Seven magnetic catches help to hold the upper doors and side panels of a clean-room machine shut, and each needs a piece on the door or panel for its magnet to grip. Measured from the inside of the 1.5 mm steel skin, the catch's face stands 26 mm in; it is 36 mm wide and reaches 13 mm down from the underside of a roof beam, whose own front face is 25 mm in, so the piece has to pass below that beam as the door shuts. Each catch pulls with up to 50 N, square to the skin; doors and panels are painted after all welding, and 420 pieces are needed a year.

The magnet needs steel to grip, and the skin is weldable sheet, so this is a 20 mm wide strip of 1.5 mm DC01, laser cut, bent twice, welded on and painted with its door.

It is a Z. The foot lies on the skin, a web stands up from it, and the gripping face ends 26 mm in, where the catch is. Foot and face point opposite ways, so the face doesn't cover the foot and a welding torch can reach it. The face is flat for 40.5 mm, which spans the catch's 36 mm. Set 1 mm below the beam, it covers 12 of the catch's 13 mm of height.

The web and the foot's start are the weak places. The 50 N acts 22.75 mm from the web's middle: 1,138 N mm / (20 x 1.5² / 6) = 152 MPa. Along the foot the lever grows until the weld takes over, so the foot's two side edges must be welded right from the bend, 25 mm from the pull: 1,250 N mm and 167 MPa. A weld at the foot's far end alone, 44 mm away, would make that 293 MPa. DC01 can yield at as little as 140 MPa, so the full pull has to be tested.

The part in CadQuery (millimetres):

```python
"""Catch strike."""

import cadquery as cq

SKIN = 1.5
MULLION = 25

CATCH_IN = 12
CATCH_W = 22

under = MULLION + CATCH_IN - CATCH_W / 2 - SKIN

# Sheet bent along points of one face. The inner radius is SKIN, the outer 2 * SKIN.
result = (
    cq.Workplane("XZ")
    .moveTo(-44, 0)
    .lineTo(-22 - 2 * SKIN, 0)
    .tangentArcPoint((2 * SKIN, 2 * SKIN))
    .lineTo(-22, under - SKIN)
    .tangentArcPoint((SKIN, SKIN))
    .lineTo(20, under)
    .lineTo(20, under + SKIN)
    .lineTo(-22 + SKIN, under + SKIN)
    .tangentArcPoint((-2 * SKIN, -2 * SKIN))
    .lineTo(-22 - SKIN, 2 * SKIN)
    .tangentArcPoint((-SKIN, -SKIN))
    .lineTo(-44, SKIN)
    .close()
    .extrude(10, both=True)
)
```
